One double gear is to serve in two drives of a floor robot, for the wheels and for the side brushes. It spins on a fixed 2 mm steel pin between two boss faces 7.4 mm apart. Heights count from the first face.

From 0 to 3.8 mm it is driven by an acetal pinion of 12 teeth, module 0.5, shifted out by 0.3 modules, 13 mm away. From 3.8 to 6.8 mm it drives an acetal wheel of module 0.6, shifted in by 0.3. In the wheel drive that has 32 teeth at 13.2 mm, in the brush drive 58 teeth at 21 mm. Pressure angle 20°.

The wheel drive is the harder one: 0.3 N m at its output, which is 0.045 N m here, at 576 rpm. The brush drive turns it at 720 rpm. The gears are greased once, for life. Each robot has four, so 400,000 a year.

The centre distances settle the teeth: 40 of module 0.5 for the wheel, 12 of module 0.6 for the pinion. Both mates are acetal, so I mould this one in PA6, since unlike plastics wear less on each other.

Twelve teeth would be undercut at 20°. Shifting the pinion out by 0.3 modules avoids that, and the wheel is shifted in by as much to suit its driver. At 0.045 N m the pinion's teeth carry 0.045/0.0036 = 12.5 N. Over 3 mm of mesh, with a form factor of 0.25, that is about 28 MPa, which PA6 bears.

The wheel is 3 mm thick and the pinion 4 mm long, 7 mm in all, which leaves 0.4 mm between the bosses. A ring 1 mm deep is taken out of the wheel's face to thin the web. The bore is 2.1 mm over the full length, to run freely on the pin, with a chamfer at the wheel's face to find it. That serves the brush drive. In the wheel drive the gear goes on with the pinion's end first, where the bore has no chamfer and the pin's own chamfered end has to lead.

The part in FreeCAD (millimetres):

```python
"""Second gear. z = 0 is the wheel's end face, 0.2 mm from the first boss face when the end play is shared equally."""

import math
import FreeCAD as App
import Part
from FreeCAD import Vector

DRAFT = 0.6
PINION_SHIFT, BACKLASH, FACE = 0.3, 0.1, 3
SECOND = ((40, 0.5), (12, 0.6), 7)
GEAR_PIN = 2


def polar(r, angle):
    return r * math.cos(math.radians(angle)), r * math.sin(math.radians(angle))


def poly(*points):
    """A face through (x, y) corners; a corner given as [x, y] is the middle of an arc between its neighbours."""
    edges = []
    for k, p in enumerate(points):
        q = points[(k + 1) % len(points)]
        if isinstance(q, list):
            end = points[(k + 2) % len(points)]
            edges.append(Part.Arc(Vector(*p, 0), Vector(*q, 0), Vector(*end, 0)).toShape())
        elif not isinstance(p, list):
            edges.append(Part.LineSegment(Vector(*p, 0), Vector(*q, 0)).toShape())
    return Part.Face(Part.Wire(edges))


def teeth_outline(gear):
    """Involute teeth of 20 degrees; pinions are shifted out, wheels in."""
    teeth, module = gear
    shift, angle = PINION_SHIFT if teeth < 17 else -PINION_SHIFT, math.radians(20)
    pitch = teeth * module / 2
    base, tip, root = pitch * math.cos(angle), pitch + module * (0.9 + shift), pitch - module * (1.25 - shift)
    involute = lambda a: math.tan(a) - a
    half = lambda r: math.degrees((math.pi / 2 + 2 * shift * math.tan(angle) - BACKLASH) / teeth + involute(angle) - involute(math.acos(min(base / r, 1))))
    foot = max(base, root)
    flank = [(r, half(r)) for r in ([root] if base > root + 0.05 else []) + [foot, (foot + tip) / 2, tip]]
    points = []
    for k in range(teeth):
        for way, rows in ((-1, flank), (1, flank[::-1])):
            points += [(list if row is flank[-2] else tuple)(polar(row[0], k * 360 / teeth + way * row[1])) for row in rows]
    return poly(*points)


def drafted_ring(outer, inner, depth):
    """A ring from z = 0 up, which narrows toward its top by the draft."""
    slope = depth * math.tan(math.radians(DRAFT))
    ring = Part.makeCone(outer / 2, outer / 2 - slope, depth)
    return ring.cut(Part.makeCone(inner / 2, inner / 2 + slope, depth))


def compound_gear(wheel, pinion, length):
    gear = teeth_outline(wheel).extrude(Vector(0, 0, FACE))
    rim = wheel[0] * wheel[1] - 8 * wheel[1]
    gear = gear.cut(drafted_ring(rim, 7, 1))
    teeth = pinion.extrude(Vector(0, 0, length - FACE))
    teeth.translate(Vector(0, 0, FACE))
    gear = gear.fuse(teeth).removeSplitter()
    bore = GEAR_PIN + 0.1
    gear = gear.cut(Part.makeCylinder(bore / 2, length))
    # lead-in at the mouth of the bore
    gear = gear.cut(Part.makeCone(bore / 2 + 0.3, bore / 2 - 0.1, 0.4))
    return gear.removeSplitter()


result = compound_gear(SECOND[0], teeth_outline(SECOND[1]), SECOND[2])
Part.show(result)
```
